Pupils change the 9 V block in a small contest robot between rounds, and something must hold it that needs no tools. Datum: the battery's rear face and the robot's centreline.

- The battery lies crosswise on a flat deck. It is 26.5 mm front to back and 17.5 mm high. With its snap connector at the left end, it reaches 25.5 mm to each side.
- A sloping plate stops it in front. It leaves to the left.
- Behind it the deck is free for 14 mm between the wheels, and can be drilled. The tyres begin 28 mm to each side, and their fronts are 11.9 mm behind it. Two standoffs, 5.4 mm across their corners, stand 3.4 mm behind it, 41.5 mm to each side.
- The battery and snap weigh 48 g; a collision stops them at about 160 m/s², from any side.
- It mustn't rattle.
- A thumb must be able to release it.
- 1,000 a year, for little money.

One bent strip can do all four jobs: stop the right end, back the battery, press it forward and hook the left end. It is spring steel, 0.38 mm thick and 10 mm high, laser-cut, formed and blackened. A foot with two M2 holes holds it to the deck.

The leaf is about 30 mm long from its root to the battery's left corner, so its rate there is 3 x 205,000 x 0.0457 / 30.2³ = 1 N/mm. Formed 2.5 mm further forward than it sits, it presses with up to 2.5 N, which stops the rattle.

The hook reaches nearly 4 mm across the battery's end and takes the 0.048 x 160 = 7.7 N of a side collision. Beyond it the strip turns back at 55 degrees. This ramp lets the battery push the hook aside on its way in, and is the thumb tab on its way out. Release takes about 3 N at the tab's end, 45 mm from the root, and bends the root to 3 x 45 / (10 x 0.38² / 6) = 560 MPa, which is why the steel must be hardened.

At 45 degrees the ramp would swing too far both ways. With the battery in, its end would be 3.9 mm behind the battery's rear face. With the battery out, the leaf springs forward 2.5 mm at the battery's corner, and the ramp's end, 17 mm further out, would do so by 2.5 x (1 + 1.5 x 17 / 30.2) = 4.6 mm. That is 0.7 mm ahead of the face, so the next battery would catch on it. On release it would swing back about 8 mm, as far as the tyre. So the ramp turns further back, at 55 degrees. Its end sits 5.6 mm behind the face and 14.9 mm beyond the corner, and springs forward by 2.5 x (1 + 1.5 x 14.9 / 30.2) = 4.35 mm, so it stays 1.3 mm behind the face. On release it swings back about 5 mm and stays 1 mm short of the tyre, and the hook still reaches nearly 4 mm across the battery's end.

The model, in FreeCAD:

```python
"""Battery clip, drawn as it sits; free, its leaf stands 2.5 mm further ahead at the battery's left corner.

z = 0 is the deck. x runs ahead from the wheel axle, 27.9 mm behind the battery's rear face; y runs to the left from the centreline.
"""

import math

import FreeCAD as App
import Part
from FreeCAD import Vector

M2_HOLE = 2.2
BATTERY_L = 45.5
STUD_L = 3
BATTERY_REAR, SNAP_T = 27.9, 2.5
BATTERY_END = (BATTERY_L + STUD_L + SNAP_T) / 2
BATTERY_Y = BATTERY_L - BATTERY_END
CLIP_T, CLIP_R, CLIP_H, CLIP_LIFT = 0.38, 1.6, 10, 2.6
CLIP_GAP, CLIP_END_PLAY, CLIP_STOP_L, CLIP_WALL_L = 0.8, 0.5, 12, 16
HOOK_L = 7.5
RAMP_L = 16
RAMP_ANGLE = 55  # with no battery in, the ramp's end still stays behind the battery's rear face
FOOT_Y, FOOT_W, FOOT_L, FOOT_HOLE_AT, FOOT_HOLE_PITCH = -17, 12, 7.4, 4.6, 7
CLIP_X = BATTERY_REAR - CLIP_GAP - CLIP_T / 2
CLIP_SCREWS = [(CLIP_X - FOOT_HOLE_AT, FOOT_Y + way * FOOT_HOLE_PITCH / 2) for way in (-1, 1)]


def clip_corners():
    """The middle of the clip's strip as it sits: end stop, back wall, leaf, hook, and the ramp that is also its thumb tab."""
    end = BATTERY_END + CLIP_T / 2
    heel = Vector(CLIP_X, -end - CLIP_END_PLAY, CLIP_LIFT)
    root = heel + Vector(0, CLIP_WALL_L, 0)
    tip = Vector(CLIP_X + CLIP_GAP * (end - root.y) / (BATTERY_Y - root.y), end, CLIP_LIFT)
    barb = tip + Vector(HOOK_L, 0, 0)
    ramp = App.Rotation(Vector(0, 0, 1), RAMP_ANGLE).multVec(Vector(0, RAMP_L, 0))
    return [heel + Vector(CLIP_STOP_L, 0, 0), heel, root, tip, barb, barb + ramp]


def strip_face(corners, normal):
    """The edge-on face of a strip CLIP_T thick, its middle running through the corners with bends of inner radius CLIP_R."""
    radius = CLIP_R + CLIP_T / 2
    first = (corners[1] - corners[0]).normalize()
    last = (corners[-1] - corners[-2]).normalize()
    sides, starts, ends = [], [], []
    for offset in (-CLIP_T / 2, CLIP_T / 2):
        side = []
        point = corners[0] + normal.cross(first) * offset
        starts.append(point)
        for before, corner, after in zip(corners, corners[1:], corners[2:]):
            a = (corner - before).normalize()
            b = (after - corner).normalize()
            half = a.getAngle(b) / 2
            reach = radius * math.tan(half)
            inward = (b - a).normalize()
            along = (a + b).normalize()
            bend_start = corner - a * reach + normal.cross(a) * offset
            bend_middle = corner + inward * (radius / math.cos(half) - radius) + normal.cross(along) * offset
            bend_end = corner + b * reach + normal.cross(b) * offset
            side.append(Part.LineSegment(point, bend_start).toShape())
            side.append(Part.Arc(bend_start, bend_middle, bend_end).toShape())
            point = bend_end
        end = corners[-1] + normal.cross(last) * offset
        side.append(Part.LineSegment(point, end).toShape())
        ends.append(end)
        sides.append(side)
    start_edge = Part.LineSegment(starts[1], starts[0]).toShape()
    end_edge = Part.LineSegment(ends[0], ends[1]).toShape()
    return Part.Face(Part.Wire(sides[0] + [end_edge] + sides[1][::-1] + [start_edge]))


strip = strip_face(clip_corners(), Vector(0, 0, 1)).extrude(Vector(0, 0, CLIP_H))

foot_side = FOOT_Y - FOOT_W / 2
foot_corners = [
    Vector(CLIP_X - FOOT_L, foot_side, CLIP_T / 2),
    Vector(CLIP_X, foot_side, CLIP_T / 2),
    Vector(CLIP_X, foot_side, CLIP_LIFT),
]
foot = strip_face(foot_corners, Vector(0, 1, 0)).extrude(Vector(0, FOOT_W, 0))
clip = strip.fuse(foot)

# the two corners of the thumb tab
short_edges = [e for e in clip.Edges if abs(e.Length - CLIP_T) < 0.01]
clip = clip.makeFillet(CLIP_R, sorted(short_edges, key=lambda e: e.CenterOfMass.y)[-2:])

for x, y in CLIP_SCREWS:
    clip = clip.cut(Part.makeCylinder(M2_HOLE / 2, CLIP_T + 2, Vector(x, y, -1)))

result = clip
Part.show(result)
```
